Along the outside of an air cylinder a line carries air between the valve at the rear and the chamber at the front. It feeds the chamber on one stroke and empties it on the other.

Both ends go into push-in sockets for 8 mm tube. The sockets face each other on one axis, their mouths are 75.5 mm apart, and the tube must reach a stop 16 mm inside each. Small errors in line between the two are to be expected.

Pressure is up to 8 bar. The front chamber has 1,056 mm² of piston area and the piston moves at up to 0.5 m/s. Elsewhere on this path the narrowest drilled passages are 4.5 mm. Surroundings are -10 to 50 °C with splashing water.

We need 20,000 a year for the 100 mm stroke and its later variants up to 300 mm, which should not need new tooling.

Plain polyurethane tube, cut to length, does this job. The length is 75.5 + 2 × 16 = 107.5 mm, and a longer stroke only needs a longer cut from the same coil.

The sockets set the outside at 8 mm. I choose a 5 mm bore. It is wider than the 4.5 mm passages in the same path, so the tube is not the narrowest place. At full speed air passes at 1,056 × 0.5 / 19.6 = 27 m/s.

That leaves a 1.5 mm wall. At 8 bar the highest stress, at the bore, is 0.8 × (4² + 2.5²) / (4² − 2.5²) = 1.8 MPa, which is low for TPU even at 50 °C. The thick wall also supports the tube where the sockets grip it.

TPU bends, so a small error in line between the sockets does not strain the fittings as a metal pipe would. It does not rust in splashing water.

The part in build123d (millimetres):

```python
"""Tube."""

from build123d import *

PORT_X = 16
VALVE_L = 50
VALVE_X = 168
END = VALVE_L / 2
BANJO_MOUTH, FITTING_L, TUBE, TUBE_BORE, TUBE_IN = 30, 21.5, 8, 5, 16


def spin(line, mode=Mode.ADD, on=Plane.XY, ring=False):
    """Revolves (diameter, z) points, closed to the axis unless they are a ring's section."""
    line = line if ring else [(0, line[0][1]), *line, (0, line[-1][1])]
    with BuildSketch(Plane(on.origin, on.x_dir, -on.y_dir)) as section:
        Polygon(*dict.fromkeys((d / 2, z) for d, z in line), align=None)
    revolve(section.sketch, Axis(on.origin, on.z_dir), mode=mode)


def sleeve(inner, outer, z0, z1, mode=Mode.ADD, on=Plane.XY):
    spin([(inner, z0), (outer, z0), (outer, z1), (inner, z1)], mode, on, ring=True)


MOUTH_X = (PORT_X + BANJO_MOUTH, VALVE_X - END - FITTING_L)
TUBE_L = MOUTH_X[1] - MOUTH_X[0] + 2 * TUBE_IN
inner = TUBE_BORE
outer = TUBE
length = TUBE_L

with BuildPart() as tube:
    sleeve(inner, outer, 0, length)

result = tube.part
```
